A robot's roll motor lies level and is held by its rear end alone. This part hangs from the turning plate above and carries the motor. Origin: the roll axis, y up; z = 0 is the face toward the motor.

- Motor side: a flat disc with a 19.97 mm spigot, 2 mm high. Four M3 threads on a 38 mm circle at 45° start 3 mm in front of the face.
- Plate above: its rear edge lies on the face from y 38 to 45.5 and is 56 mm wide. It has M4 threads at x −21, 0 and 21, and 3 mm dowels at x ±13.5 that stand out 4 mm, all at y 41.75.
- A plastic guard is screwed on from behind with two M3 at (±7, −22). Its lip passes under this part at y −28.2.
- A fixed shelf lies above at y 46, and this part turns under it with the plate.
- Load: 6.4 N m from the drooping tool and up to 14 N m of roll torque.
- Low mass. Indoors. 300 a year.

All of the tool's weight bends this plate between the motor's screws and its top edge. At 8 mm thick and 56 mm wide, less a 17 mm pocket, the stress is 6,400 / (39 × 8² / 6) = 15 MPa, so 6061 is ample.

The joint at the top is harder pressed. The tool pries over an edge only 3.75 mm from the screws: 6.4 / 0.00375 = 1.7 kN, or about 0.6 kN for each of three M4, within their clamping force. One dowel enters a hole and the other a slot, so they set the angle without binding.

A 20 mm seat takes the spigot. Three pockets round it, 5.5 mm deep, leave a 2.5 mm skin. There is none below, where the guard's two threads are.

The motor's screws are countersunk from behind. The front is milled first, with the seat and the dowels' hole and slot in one set-up.

CAD program (CadQuery, mm):

```python
"""Roll upright."""

import cadquery as cq

CLEAR = {2: 2.4, 3: 3.4, 4: 4.5}
SUNK_HEAD = {3: 6.72, 4: 8.96}  # ISO 10642
LEAD_IN, SMALL_LEAD_IN = 0.5, 0.3
DOWEL_PLAY = 0.02
SLOT_PLAY, SLOT_RUN = 0.05, 1  # two dowels enter a hole and a slot, so that no error of pitch binds them; the screws beside them have flat seats

SPIGOT_D = 20
RELIEF_W = 17
RELIEF_REACH = 26
BRACKET_W = 56
YAW_PLATE_T = 7.5
BRACKET_TOP = 45.5
UPRIGHT_T = 8
BRACKET_SCREWS, BRACKET_PINS = (-21, 0, 21), (-13.5, 13.5)
GUARD_FIXINGS = [(-7, -22), (7, -22)]

w, y = BRACKET_W / 2, BRACKET_TOP - YAW_PLATE_T / 2
floor, boss = 2.5, 13
pin_d, pin_depth = 3, 4.5

upright = (
    cq.Workplane("XY")
    .moveTo(0, (BRACKET_TOP - w) / 2)
    .rect(BRACKET_W, BRACKET_TOP + w)
    .extrude(-UPRIGHT_T)
    .edges("|Z and <Y")
    .fillet(5)
)

# Pockets between the small actuator's rear screws, round a boss
pockets = (
    cq.Workplane("XY", origin=(0, 0, floor - UPRIGHT_T))
    .polarArray((RELIEF_REACH + boss) / 2, 0, 180, 3)
    .rect(RELIEF_REACH - boss, RELIEF_W)
    .extrude(UPRIGHT_T)
    .edges("|Z")
    .fillet(4.2)
)
upright = upright.cut(pockets)

# Spigot seat with a lead-in
upright = (
    upright.pushPoints([(0, 0)])
    .circle(SPIGOT_D / 2)
    .cutBlind(floor - UPRIGHT_T)
    .edges(cq.selectors.NearestToPointSelector((0, 0, 0)))
    .chamfer(LEAD_IN)
)

# Small actuator's rear screws, sunk from below
upright = (
    upright.faces("<Z")
    .workplane(origin=(0, 0, 0))
    .polarArray(38 / 2, 45, 360, 4)
    .cskHole(CLEAR[3], SUNK_HEAD[3], 90)
)

# Bracket screws, guard fixings and the round dowel hole, with its drilled hole running on
upright = (
    upright.faces(">Z")
    .workplane(origin=(0, 0, 0))
    .pushPoints([(x, y) for x in BRACKET_SCREWS])
    .hole(CLEAR[4])
    .pushPoints(GUARD_FIXINGS)
    .hole(3)
    .pushPoints([(BRACKET_PINS[0], y)])
    .cskHole(pin_d + DOWEL_PLAY, pin_d + DOWEL_PLAY + 2 * SMALL_LEAD_IN, 90, depth=pin_depth)
    .pushPoints([(BRACKET_PINS[0], y)])
    .hole(pin_d - 0.2, depth=pin_depth + 0.6)
)

# Slot along X, with a lead-in: it holds a dowel across it only
slot_x = BRACKET_PINS[1]
upright = (
    upright.pushPoints([(slot_x, y)])
    .slot2D(SLOT_RUN + pin_d + SLOT_PLAY, pin_d + SLOT_PLAY)
    .cutBlind(-pin_depth)
    .edges(cq.selectors.BoxSelector((slot_x - 3, y - 3, -0.1), (slot_x + 3, y + 3, 0.1)))
    .chamfer(SMALL_LEAD_IN)
)

result = upright
```
